- Central housing of a splash-exposed hobby servo; 100,000 a year.
- Datum: middle of the complete case's underside; y lengthwise, z up, mm.
- Case outline 19.5x38.5. Cover joins at z 1.8; top housing at z 21.6, recess 17.3x36.3, 0.5 seal cord between.
- 1.7 screws pass at (±7.1, ±16.6).
- Motor at y 9.95: Ø16, face z 18, boss Ø4x1, M1.6 holes at x ±5, Ø3.2 pinion to z 21.5.
- Ø1.2 pins: y 1.7, z 18–32.5; y 9.95, z 22.5–32.5.
- Ø14.5 gear on the first pin meets the pinion at z 20.1–21. A hollow gear, Ø6 inside, surrounds the second pin's foot.
- Potentiometer at y −9.1: Ø12x4.5 below z 18; above that, collar Ø4.5x1.5, shaft Ø2.5 and, at x 4.6, lug Ø1.2x0.6; screws 7.8 out, 20° off y.
- Above it, bearing sleeve, bore 4.18, z 21.3–24.3.
- Output tab, 2 wide, radius 7.5, above z 20, toward −y at mid travel: stop it at ±90° against 0.4 N m. The output wheel, Ø17, starts at z 23.
- Board top z 3; lead neck 5.2x2.4 at z 1.9, −y end.

One piece has to hold motor, pins, sensor and output sleeve in line, so I mould it in PA6-GF30 with a 1.2 mm deck between two rooms. One tool then sets the gear centres at their lower supports.

The motor's boss sits in a closed 4.03 mm seat. A hood rises over its pinion and carries the second pin, small enough at 5.6 mm to stand inside the hollow gear. The hood opens toward the first gear, and the mould's two halves meet in that opening, so it needs no slide. The pins press into 1.19 mm seats, 2.0 and 2.4 mm deep.

The sleeve goes on a spigot with twelve small crush ribs, which grip without closing the bore for the potentiometer's shaft. Two blocks catch the output tab at about 6.85 mm radius, so each takes 0.4 / 0.00685 = 58 N.

At the top, a closed 0.6 mm step carries the seal cord. Lips above it line up the top housing with 0.03 mm of play a side. The lower room's walls have 0.5 degrees of draft.

The part in CadQuery (millimetres):

```python
"""Middle case."""

import math
import cadquery as cq

CASE_W, CASE_L, CORNER_R = 19.5, 38.5, 1.25
WALL, DRAFT = 1.0, 0.5
SLOPE = math.tan(math.radians(DRAFT))
LOW_SEAM = 1.8
SEAM = 21.6
UPPER_W = 19.3
UPPER_L = 38.3
SEAM_BREAK = 0.1
DECK_UNDER = 18.0
DECK = 19.2
LIP_T = 0.8
LIP_PLAY = 0.1
LIP_CHAMFER = 0.2
STEP_H, REGISTER_H, REGISTER_PLAY, REGISTER_R = 0.6, 1.4, 0.03, 1.0  # a closed step carries the upper gasket, and four lips on it line up the gearbox
STEP_TOP, REGISTER_TOP, INNER_W, INNER_L = SEAM + STEP_H, SEAM + REGISTER_H, UPPER_W - 2 * WALL, UPPER_L - 2 * WALL
REGISTER_W, REGISTER_L = INNER_W - 2 * REGISTER_PLAY, INNER_L - 2 * REGISTER_PLAY
LEAD_IN, ROOT_R = 0.3, 0.3  # chamfers of seats and spigots, inside corners
SCREW_X, SCREW_Y, POST_R = 7.1, 16.6, 2.0
SCREW_CLEAR_D = 1.8
SCREW_WAIST = (LOW_SEAM + STEP_TOP) / 2
SCREW_PLACES = [(sx * SCREW_X, sy * SCREW_Y) for sy in (-1, 1) for sx in (-1, 1)]


class Stage:
    def __init__(self, module, pinion, wheel, face):
        self.module, self.pinion, self.wheel, self.face = module, pinion, wheel, face


FIRST = Stage(0.3, 8, 47, 0.9)
SECOND = Stage(0.3, 10, 45, 1.5)
THIRD = Stage(0.5, 8, 25, 2.8)
LAST = Stage(0.6, 9, 27, 4.7)
WHEEL_GAP, END_FLOAT = 0.25, 0.1  # between wheels, and at each thrust face
OUTPUT_Y = -9.1
CENTRE_Y = OUTPUT_Y + LAST.module * (LAST.pinion + LAST.wheel) / 2
MOTOR_Y = CENTRE_Y + FIRST.module * (FIRST.pinion + FIRST.wheel) / 2
CENTRE_SEAT_L = 2.0  # through the deck, down to the partition
FIRST_Z = DECK_UNDER + CENTRE_SEAT_L + END_FLOAT  # undersides of the four wheels
SECOND_Z = FIRST_Z + FIRST.face + WHEEL_GAP
FINAL_Z = SECOND_Z + SECOND.face + WHEEL_GAP
THIRD_Z = FINAL_Z + LAST.face + WHEEL_GAP
TRAIN_TOP = THIRD_Z + THIRD.face
PIN_BOSS_R = 1.6
PIN_PRESS_D = 1.19
CENTRE_PIN_L, REAR_PIN_L = 14.5, 10
PIN_TOP = DECK_UNDER + CENTRE_PIN_L
HOOD_R, HOOD_INNER_R, HOOD_CEILING, HOOD_ROOF, HOOD_TOP = 2.8, 1.85, 21.9, 22.8, 24.9
HOOD_JAMB, HOOD_WINDOW = 0.95, (5.4, 1.95)
WHEEL_ROOM_R, WHEEL_NOTCH_W = 8.7, 6.6  # walls and lips give way to the final wheel
SPIGOT_D, PEDESTAL_R, PEDESTAL_TOP, DECK_RIB_TOP = 4.2, 3.3, 21.3, 20.4
BUSH_L = 3.0
SLEEVE_GRIP = 0.02
CRUSH, CRUSH_RIB_R, CRUSH_RIBS = 0.1, 0.3, 12  # ribs hold the sleeve without closing the spigot's bore
SLEEVE_BORE = SPIGOT_D - SLEEVE_GRIP
OUTPUT_FLOAT = 0.2  # a pull on the horn goes by the collar into the ball bearing, a push by the gear's shoulder into the sleeve's end
SPIGOT_TOP = PEDESTAL_TOP + BUSH_L - OUTPUT_FLOAT
TAB_W = 2.0
STOP_X = 6.2
STOP_L = 3.0
STOP_TOP = 22.5
MOTOR_D = 16.0
MOTOR_L = 15.0
MOTOR_BOSS_D = 4.0
MOTOR_BOSS_H = 1.0
MOTOR_HOLE_X = 5.0
MOTOR_PLAY = 0.1
MOTOR_BOSS_PLAY = 0.03
MOTOR_SEAT_D = MOTOR_BOSS_D + MOTOR_BOSS_PLAY  # the front boss in this seat sets the first stage's centres
MOTOR_SCREW_CLEAR_D = 1.8
POT_D, POT_H, POT_COLLAR_D, POT_COLLAR_H, POT_PLAY = 12.0, 4.5, 4.5, 1.5, 0.1
POT_SHAFT_D = 2.5
POT_LUG_X = 4.6
POT_LUG_D = 1.2
POT_LUG_H = 0.6
POT_SCREW_R = 7.8
POT_SCREW_ANGLE = 20
POT_BOSS_R = 1.8
POCKET_H = 3.0
POT_EAR_T = 0.5
POT_SCREW_D = 1.7
POT_PILOT_D = 1.35
POT_PILOT_L = 4.3
POT_Z = DECK_UNDER - POT_H
POT_SCREW_PLACES = [(s * POT_SCREW_R * math.sin(math.radians(POT_SCREW_ANGLE)), OUTPUT_Y + s * POT_SCREW_R * math.cos(math.radians(POT_SCREW_ANGLE))) for s in (-1, 1)]
BOARD_TOP = DECK_UNDER - MOTOR_L
PARTITION_Y, PARTITION_H, LEDGE_Y, LEDGE_X = MOTOR_Y - MOTOR_D / 2 - 0.65, 5.0, -13.4, 6.8  # the partition ends above the upright servo chip
LEAD_Z = 1.9
BUSHING_NECK = (5.2, 2.4)
BUSHING_FLANGE_W = 6.8
BUSHING_FLANGE_T = 0.9
UP = (True, True, False)


def cylinder(radius, height, x, y, z):
    """An upright cylinder standing on the given point."""
    return cq.Workplane("XY", origin=(x, y, z)).circle(radius).extrude(height)


def cone(bottom, top, height, x, y, z):
    """An upright cone standing on the given point."""
    return cq.Workplane(obj=cq.Solid.makeCone(bottom, top, height, cq.Vector(x, y, z)))


def rounded_rectangle(width, length, radius):
    return cq.Sketch().rect(width, length).vertices().fillet(radius).reset()


def room_outline(width, length, inset=0):
    """The inside of a case part, between its four corner posts; the inset moves all its walls inward."""
    post_w = 4 * POST_R + 2 * inset
    return (
        cq.Sketch()
        .rect(width - 2 * inset, length - 2 * inset)
        .rarray(2 * (SCREW_X + POST_R), 2 * (SCREW_Y + POST_R), 2, 2)
        .rect(post_w, post_w, mode="s")
        .reset()
        .vertices(cq.selectors.BoxSelector((-SCREW_X, -SCREW_Y, -1), (SCREW_X, SCREW_Y, 1)))
        .fillet(POST_R + inset)
        .reset()
        .vertices(">X or <X or >Y or <Y")
        .fillet(ROOT_R - inset)
        .reset()
    )


def lower_room():
    """The room under the deck, with its partition, board ledges and potentiometer pocket."""
    depth, pocket = DECK_UNDER - LOW_SEAM, MOTOR_D / 2 + MOTOR_PLAY
    width, length = CASE_W - 2 * WALL, CASE_L - 2 * WALL
    room = (
        cq.Workplane("XY", origin=(0, 0, LOW_SEAM))
        .placeSketch(
            room_outline(width, length),
            room_outline(width, length, depth * SLOPE).moved(cq.Location(cq.Vector(0, 0, depth))),
        )
        .loft(ruled=True)
    )
    room = room.union(cone(pocket + depth * SLOPE, pocket, depth, 0, MOTOR_Y, LOW_SEAM))
    partition = (
        cq.Workplane("YX", origin=(0, PARTITION_Y, DECK_UNDER))
        .rect(1.1 * WALL, CASE_W)
        .extrude(PARTITION_H, taper=DRAFT)
    )
    ledges = (
        cq.Workplane("YX", origin=(0, LEDGE_Y, DECK_UNDER))
        .rarray(1, LEDGE_X + CASE_W / 2, 1, 2)
        .rect(1.1 * WALL, CASE_W / 2 - LEDGE_X)
        .extrude(DECK_UNDER - BOARD_TOP, taper=DRAFT)
    )
    pot_wall = (
        cq.Workplane("YX", origin=(0, OUTPUT_Y, DECK_UNDER))
        .circle((POT_D + POT_PLAY) / 2 + WALL)
        .extrude(POCKET_H, taper=DRAFT)
    )
    room = room.cut(partition).cut(ledges).cut(pot_wall)
    for x, y in POT_SCREW_PLACES:
        room = room.cut(cone(POT_BOSS_R, POT_BOSS_R + POT_H * SLOPE, POT_H - POT_EAR_T, x, y, POT_Z + POT_EAR_T))
    return room.union(cone((POT_D + POT_PLAY) / 2 + POT_H * SLOPE, (POT_D + POT_PLAY) / 2, POT_H, 0, OUTPUT_Y, POT_Z))


def bushing_seat():
    """The notch that middle case and cover leave for the bushing's neck and flange."""
    width, height = BUSHING_NECK
    neck = cq.Workplane("XY", origin=(0, -CASE_L / 2 - 2 * WALL, LEAD_Z)).box(
        width, 3 * WALL, height, centered=(True, False, True)
    )
    flange = cq.Workplane("XY", origin=(0, -CASE_L / 2 + WALL, LEAD_Z)).box(
        BUSHING_FLANGE_W + 4 * LIP_PLAY, BUSHING_FLANGE_T + WALL / 2, height, centered=(True, False, True)
    )
    return neck.union(flange)


case = (
    cq.Workplane("XY", origin=(0, 0, LOW_SEAM))
    .placeSketch(rounded_rectangle(CASE_W, CASE_L, CORNER_R))
    .extrude(SEAM - LOW_SEAM, taper=DRAFT)
    .faces(">Z")
    .edges()
    .chamfer(SEAM_BREAK)
)

# The register and the sunken gear deck
register = (
    cq.Workplane("XY", origin=(0, 0, SEAM))
    .placeSketch(rounded_rectangle(REGISTER_W, REGISTER_L, REGISTER_R))
    .extrude(REGISTER_H)
    .faces(">Z")
    .edges()
    .chamfer(LIP_CHAMFER)
)
gear_room = (
    cq.Workplane("XY", origin=(0, 0, DECK))
    .placeSketch(room_outline(REGISTER_W - 2 * LIP_T, REGISTER_L - 2 * LIP_T))
    .extrude(REGISTER_TOP - DECK)
)
post_room = (
    cq.Workplane("XY", origin=(0, 0, STEP_TOP))
    .pushPoints(SCREW_PLACES)
    .box(2 * (POST_R + ROOT_R + LIP_PLAY), 2 * (POST_R + ROOT_R + LIP_PLAY), REGISTER_H, centered=UP)
)
wheel_room = (
    cq.Workplane("XY", origin=(0, OUTPUT_Y, STOP_TOP))
    .placeSketch(
        cq.Sketch().circle(WHEEL_ROOM_R).rect(CASE_W, WHEEL_NOTCH_W).rect(WHEEL_NOTCH_W, CASE_W).clean()
    )
    .extrude(REGISTER_H)
)
case = case.union(register).cut(gear_room).cut(post_room).cut(wheel_room).cut(lower_room())

# Output pedestal and spigot, stop blocks and their ribs
spigot = cylinder(SPIGOT_D / 2, SPIGOT_TOP - DECK, 0, OUTPUT_Y, DECK).faces(">Z").edges().chamfer(LEAD_IN)
crush_ribs = (
    cq.Workplane("XY", origin=(0, OUTPUT_Y, PEDESTAL_TOP))
    .polarArray((SLEEVE_BORE + CRUSH) / 2 - CRUSH_RIB_R, 0, 360, CRUSH_RIBS)
    .circle(CRUSH_RIB_R)
    .extrude(SPIGOT_TOP - PEDESTAL_TOP - LEAD_IN)
)
stop_w = (REGISTER_W - LIP_T) / 2 - STOP_X
deck_rib = cq.Workplane("XY", origin=(0, OUTPUT_Y + TAB_W / 2 + WALL, DECK)).box(
    REGISTER_W - LIP_T, WALL, DECK_RIB_TOP - DECK, centered=UP
)
stops = (
    cq.Workplane("XY", origin=(0, OUTPUT_Y + (TAB_W + STOP_L) / 2, DECK))
    .rarray(2 * STOP_X + stop_w, 1, 2, 1)
    .box(stop_w, STOP_L, STOP_TOP - DECK, centered=UP)
)
case = (
    case.union(cylinder(PEDESTAL_R, PEDESTAL_TOP - DECK, 0, OUTPUT_Y, DECK))
    .union(spigot)
    .union(crush_ribs)
    .union(deck_rib)
    .union(stops)
    .cut(cylinder((POT_COLLAR_D + POT_PLAY) / 2, POT_COLLAR_H + POT_PLAY, 0, OUTPUT_Y, DECK_UNDER))
    .cut(cone(POT_COLLAR_D / 2 + LEAD_IN, POT_COLLAR_D / 2, LEAD_IN, 0, OUTPUT_Y, DECK_UNDER))
    .cut(cylinder(POT_SHAFT_D / 2 + POT_PLAY, TRAIN_TOP - DECK, 0, OUTPUT_Y, DECK_UNDER))
    .cut(cylinder((POT_LUG_D + POT_PLAY) / 2, POT_LUG_H + POT_PLAY, POT_LUG_X, OUTPUT_Y, DECK_UNDER))
)
for x, y in POT_SCREW_PLACES:
    case = case.cut(cylinder(POT_PILOT_D / 2, POT_PILOT_L, x, y, POT_Z + POT_EAR_T))
    case = case.cut(cone(POT_SCREW_D / 2, POT_PILOT_D / 2, LEAD_IN, x, y, POT_Z + POT_EAR_T))

# Hood over the motor pinion, open toward the first gear; it carries the rear pin
window_y = MOTOR_Y - HOOD_JAMB - HOOD_WINDOW[1] / 2
window = (
    cq.Workplane("XY", origin=(0, window_y, DECK))
    .rect(*HOOD_WINDOW)
    .extrude(HOOD_ROOF - DECK)
    .cut(cylinder(PIN_BOSS_R, HOOD_ROOF - DECK, 0, MOTOR_Y, DECK))
)
pinion_room = (
    cq.Workplane("XY", origin=(0, window_y, DECK_UNDER))
    .rect(*HOOD_WINDOW)
    .extrude(HOOD_CEILING - DECK_UNDER)
    .intersect(cylinder(MOTOR_SEAT_D / 2, HOOD_CEILING - DECK_UNDER, 0, MOTOR_Y, DECK_UNDER))
    .union(cylinder(HOOD_INNER_R, HOOD_CEILING - DECK_UNDER, 0, MOTOR_Y, DECK_UNDER))
)
case = (
    case.union(cylinder(HOOD_R, HOOD_ROOF - DECK, 0, MOTOR_Y, DECK))
    .union(cylinder(PIN_BOSS_R, HOOD_TOP - DECK, 0, MOTOR_Y, DECK))
    .cut(window)
    .cut(pinion_room)
)

# The motor's seat, closed all round its boss, and its screw holes
motor_holes = (
    cq.Workplane("XY", origin=(0, MOTOR_Y, DECK_UNDER))
    .rarray(2 * MOTOR_HOLE_X, 1, 2, 1)
    .circle(MOTOR_SCREW_CLEAR_D / 2)
    .extrude(DECK - DECK_UNDER)
)
case = (
    case.cut(cylinder(MOTOR_SEAT_D / 2, MOTOR_BOSS_H + MOTOR_PLAY, 0, MOTOR_Y, DECK_UNDER))
    .cut(cone((MOTOR_SEAT_D + LEAD_IN) / 2, MOTOR_SEAT_D / 2, LEAD_IN / 2, 0, MOTOR_Y, DECK_UNDER))
    .cut(motor_holes)
)

# Pin seats
case = case.union(cylinder(PIN_BOSS_R, FIRST_Z - END_FLOAT - DECK, 0, CENTRE_Y, DECK))
for y, length, mouth in ((CENTRE_Y, CENTRE_PIN_L, FIRST_Z - END_FLOAT), (MOTOR_Y, REAR_PIN_L, HOOD_TOP)):
    case = case.cut(cylinder(PIN_PRESS_D / 2, mouth - PIN_TOP + length, 0, y, PIN_TOP - length))
    case = case.cut(cone(PIN_PRESS_D / 2, (PIN_PRESS_D + LEAD_IN) / 2, LEAD_IN / 2, 0, y, mouth - LEAD_IN / 2))

# Screw holes, drafted from both ends; notch for the bushing
reach = SCREW_WAIST - LOW_SEAM
for x, y in SCREW_PLACES:
    case = case.cut(cone(SCREW_CLEAR_D / 2, SCREW_CLEAR_D / 2 + reach * SLOPE, reach, x, y, SCREW_WAIST))
    case = case.cut(cone(SCREW_CLEAR_D / 2 + reach * SLOPE, SCREW_CLEAR_D / 2, reach, x, y, LOW_SEAM))
case = case.cut(bushing_seat())

result = case
```
